Filtered air leaves a robot vacuum's removable bin at one place and must enter the blower from above at another. Sizes are from the robot's axis and the floor, as left, rearward and up. The bin's outlet spans 18 to 42.5 mm left and 55 to 64.5 mm up, in a face 66 mm rearward; it carries a foam gasket 2.4 mm thick that wants a quarter to a third of squeeze. The blower's eye is 28 mm wide, at 82 mm left and 79.5 mm rearward, in a top face at 52.3 mm. It offers two pilot holes for 2.2 mm screws at 25 mm from the eye's centre, one at 106.1 mm left and 73 mm rearward, the other at 60.3 mm left and 92 mm rearward, and a 1.5 mm foam ring seals there. A bulkhead between bin and blower bay reaches up to 53.2 mm. A flat lid, welded on at 64.7 mm, closes the duct. Suction is up to 8 kPa, and 100,000 ducts are needed a year.

The air has to cross the bulkhead and turn down within about 11 mm of height, so the duct is a flat tray, open at the top for the lid. Its floor starts at 53.3 mm, only just above the bulkhead. That is a place to watch for buzzing: the gap is 0.1 mm, less than the mouldings vary and the blower's rubber grommets give, so some ducts will touch. The bulkhead's designer is therefore asked to lower it to 52.3 mm under the duct, which leaves 1 mm.

The tray runs sideways from the bin, then widens into a round chamber over the eye. Its narrowest section is about 18 × 9.9 mm = 180 mm², less than the bin's outlet of 233 mm², because the leg is only 21 mm deep outside.

At its floor the mouth ends at 64.35 mm. The bin's gasket is left 1.65 mm there and is squeezed by 31 %. The end face leans back with the draft, to 64.23 mm at the lid, and there the squeeze is 26 %. A mouth at 64.25 mm would give 27 % at the floor but only 22 % at the top, less than the quarter that the gasket wants. The gasket presses on the lid's edge too, so the lid's designer is asked to move that edge out by the same 0.1 mm. Two bosses under the tray stand on the blower and fix a 1 mm gap for the foam ring, so the screws cannot crush it.

PC-ABS with 1.6 mm walls and a 1.5 mm floor is stiff enough for 8 kPa, and its lid can be welded. The open tray is injection moulded with a plain parting at the floor.

CAD program (build123d, mm):

```python
"""Fan duct."""

import math
from build123d import *

THIN = 1.5
DRAFT = 0.6
SMALL_CLEAR = 2.4
SMALL_BOSS = 4.8


def step(at, length, angle):
    return at[0] + length * math.cos(math.radians(angle)), at[1] + length * math.sin(math.radians(angle))


def bearing(a, b):
    return math.degrees(math.atan2(b[1] - a[1], b[0] - a[0]))


FAN = (82, 79.5)
FAN_TOP = 52.3
DUCT_Z, DUCT_TOP, DUCT_MOUTH, DUCT_SCREWS = 53.3, 64.7, 64.35, [step(FAN, 25, a) for a in (-15, 150)]
AIR_OUT = (18, 42.5, 55, 64.5)
ACROSS = Plane.YZ  # outlines in (y, z), drawn along x
ALONG = Plane((0, 0, 0), (-1, 0, 0), (0, 1, 0))  # outlines in (-x, z), drawn along y


def poly(*points, r=0):
    turn = sum(a[0] * b[1] - b[0] * a[1] for a, b in zip(points, points[1:] + points[:1]))
    face = Face(Wire.make_polygon(points if turn > 0 else points[::-1]))
    return face.fillet_2d(r, face.vertices()) if r else face


def rect(x0, x1, y0, y1, r=0):
    return poly((x0, y0), (x1, y0), (x1, y1), (x0, y1), r=r)


def disc(d, at=(0, 0)):
    return Face(Wire.make_circle(d / 2, Plane((*at, 0))))


def discs(d, places):
    return [disc(d, at) for at in places]


def hull(circles, inset=0):
    """The outline of a band laid round circles (x, y, radius)."""
    circles = [(x, y, r - inset) for x, y, r in circles]
    outer = [max(circles, key=lambda c: c[0] * math.cos(math.radians(k / 2)) + c[1] * math.sin(math.radians(k / 2)) + c[2]) for k in range(720)]
    outer = [c for c, before in zip(outer, outer[-1:] + outer) if c != before]
    following = outer[1:] + outer[:1]
    normals = [bearing(a, b) - math.degrees(math.acos((a[2] - b[2]) / math.dist(a[:2], b[:2]))) for a, b in zip(outer, following)]
    edges = []
    for a, b, start, end in zip(outer, following, normals[-1:] + normals, normals):
        edges.append(Edge.make_three_point_arc(*(step(a, a[2], t) for t in (start, start + (end - start) % 360 / 2, end))))
        edges.append(Edge.make_line(step(a, a[2], end), step(b, b[2], end)))
    return Face(Wire(edges))


def slot(a, b, width):
    return hull([(*a, width / 2), (*b, width / 2)])


def flipped(outline):
    return outline.mirror(Plane.YZ)


def prism(outlines, start, end, draft=DRAFT, along="z"):
    """Outlines drawn from start to end, their sides leaning in by the draft. Along x they are in (y, z), along y in (x, z)."""
    solids = []
    for outline in outlines if isinstance(outlines, list) else [outlines]:
        for face in (flipped(outline) if along == "y" else outline).faces():
            face = face if face.normal_at().Z > 0 else -face
            way = Vector(0, 0, abs(end - start))
            solid = Solid.extrude_taper(face, way, draft) if draft else Solid.extrude(face, way)
            solid = solid if end > start else solid.mirror(Plane.XY)
            solids.append({"x": ACROSS, "y": ALONG, "z": Plane.XY}[along].location * Pos(0, 0, start) * solid)
    return solids


def pad(outlines, start, end, draft=DRAFT, along="z"):
    add(prism(outlines, start, end, draft, along))


def pocket(outlines, start, end, draft=DRAFT, along="z"):
    add(prism(outlines, start, end, draft, along), mode=Mode.SUBTRACT)


def pierce(outlines, start, end, along="z"):
    pocket(outlines, start, end, 0, along)


def duct_outline(wall=0):
    leg = rect(AIR_OUT[0] - 2 + wall, 66, 43 + wall, DUCT_MOUTH - wall)
    return leg + hull([(*FAN, 21), (64, 54, 11)], wall)


with BuildPart() as duct:
    pad(duct_outline(), DUCT_Z, DUCT_TOP)
    pad([slot(at, FAN, 6) for at in DUCT_SCREWS], DUCT_Z, DUCT_Z + THIN, 0)
    pad(discs(SMALL_BOSS, DUCT_SCREWS), DUCT_Z, FAN_TOP, 0)
    pocket(duct_outline(1.6), DUCT_TOP, DUCT_Z + THIN)
    pocket(rect(AIR_OUT[0], AIR_OUT[1], DUCT_MOUTH - 4, DUCT_MOUTH + 2), DUCT_TOP, DUCT_Z + THIN)
    pierce([disc(28, FAN), *discs(SMALL_CLEAR, DUCT_SCREWS)], FAN_TOP, DUCT_TOP)
    pierce(discs(4.3, DUCT_SCREWS), DUCT_Z + 1, DUCT_Z + THIN)

result = duct.part
```
